Background: a folding drone arm ends in an aluminium fork that turns on a steel pin between two aluminium cheeks. Each tine of the fork needs a bearing, which must also keep tine and cheek from rubbing.

Requirements:
- Pin: 4.97 mm, hardened and ground.
- Tine: 3.9 mm thick, with a 7.00 mm bore.
- Gap between tine and cheek: 1.1 mm.
- Motor leads run past the tine's inner face, so nothing may stand out there.
- Radial load: up to 1.5 kN, with the arm at rest. Movement is 90 degrees by hand, a few times a day.
- Dusty sites.
- Play at the pin is magnified about 25 times at the motor, so it has to be small.
- 2,400 a year.

High load, slow movement and dirt point to solid phosphor bronze rather than a thin lining. The pressure is 1,500 / (5 x 4.8) = 63 MPa, counted over sleeve and flange together.

The bush is turned and reamed in one chucking, so bore and outside run true. The outside is 7.03 mm, a 0.03 mm press in the tine. That squeezes the bore, which is therefore made 5.02 mm and closes to about 5.00, leaving 0.03 mm on the pin.

The sleeve is 3.8 mm long and ends 0.1 mm inside the tine, clear of the leads. A flange 10 mm across and 1 mm thick fills the side gap to within 0.1 mm and keeps aluminium off aluminium. A 0.4 mm chamfer on the sleeve's end starts the press.

CAD program (OpenSCAD, mm):

```openscad
// Pivot bush.

$fn = 96;

LEAD_IN = 0.4;
PIVOT_D = 5;
BUSH_D = 7;
BUSH_L = 3.8;
BUSH_FLANGE_D = 10;
BUSH_FLANGE_T = 1;
BUSH_PRESS = 0.03;
BUSH_BORE = PIVOT_D + 0.02;  // it closes by that much when pressed in

module bush() {
    bore_r = BUSH_BORE / 2;
    bush_r = (BUSH_D + BUSH_PRESS) / 2;
    flange_r = BUSH_FLANGE_D / 2;

    rotate_extrude()
        polygon([
            [bore_r, -BUSH_FLANGE_T],
            [flange_r, -BUSH_FLANGE_T],
            [flange_r, 0],
            [bush_r, 0],
            [bush_r, BUSH_L - LEAD_IN],
            [bush_r - LEAD_IN, BUSH_L],
            [bore_r, BUSH_L]
        ]);
}

bush();
```
